- The iron of a squirrel-cage rotor in a two-pole, 60 Hz pump motor turning at about 3,440 rpm.
- Datum: the rear face, which rests on a shaft collar 20 mm in diameter.
- Shaft: 17.04 mm in diameter along the core. The core must carry 1.1 N m to it, the most that a jammed pump can ask.
- Stator: 62 mm bore, 28 mm long, level with this core, with 24 slots whose mouths open to the bore. The air gap is to be 0.35 mm.
- Cage: 30 aluminium bars of about 26 mm² each, die-cast straight into this part, with a ring on each face. No metal may escape into the air gap.
- Torque should not pulse as the bars pass the stator's slots.
- It runs dry, inside a sealed motor.
- Yearly need: 4,000.

This part has to carry flux and also act as the mould for thirty bars. It is stamped from 0.5 mm M400-50A, 56 sheets interlocked, which keeps eddy currents small.

- **Outside 61.3 mm, ground:** it leaves (62 − 61.3) / 2 = 0.35 mm of air gap.
- **Closed slots:** 0.8 mm of steel remains outside each one and holds the molten aluminium in. That is just over one and a half sheet thicknesses, so it can still be punched.
- **Pear-shaped slots:** nearly 10 mm deep and wider toward the outside. They give each bar its 26 mm² and leave parallel teeth 2.4 mm wide, so the flux is not pinched at the root.
- **Skew of 15° over the length:** this is one stator slot pitch, so each bar always spans a whole pitch and the torque stays smooth.
- **Bore 17 mm:** a 0.04 mm press fit. 1.1 N m is only 1.1 / 0.0085 = 130 N at the bore, so no key is needed.

CAD program (CadQuery, mm):

```python
"""Rotor core."""

import math
import cadquery as cq

CORE_L = 28
STATOR_BORE = 62
AIR_GAP = 0.35
ROTOR_D = STATOR_BORE - 2 * AIR_GAP
SLOTS = 24
BARS, BAR_ENDS_R, ROTOR_TOOTH_W, SKEW = 30, (21, 28.1), 2.4, 360 / SLOTS
ROTOR_BORE = 17


def ring(bore, diameter, length):
    return cq.Workplane("XY").circle(diameter / 2).circle(bore / 2).extrude(length)


def pear(plane, count, centres, tooth):
    """One of count round-ended rooms between parallel teeth, on the x axis."""
    half = math.radians(180 / count)
    (foot, small), (head, large) = ((r, r * math.sin(half) - tooth / 2) for r in centres)
    dx, dy = -math.sin(half), math.cos(half)
    return (
        plane.moveTo(foot + small * dx, -small * dy)
        .lineTo(head + large * dx, -large * dy)
        .threePointArc((head + large, 0), (head + large * dx, large * dy))
        .lineTo(foot + small * dx, small * dy)
        .threePointArc((foot - small, 0), (foot + small * dx, -small * dy))
        .close()
    )


def rotor_bar():
    """Skewed by one stator slot; it reaches 1 into each end ring"""
    length = CORE_L + 2
    section = pear(cq.Workplane("XY", origin=(0, 0, -1)), BARS, BAR_ENDS_R, ROTOR_TOOTH_W)
    return section.twistExtrude(length, SKEW * length / CORE_L)


stock = 0

bar = rotor_bar().val()
core = (
    ring(ROTOR_BORE - 2 * stock, ROTOR_D + 2 * stock, CORE_L)
    .polarArray(0, 0, 360, BARS)
    .cutEach(lambda loc: bar.moved(loc))
)

result = core
```
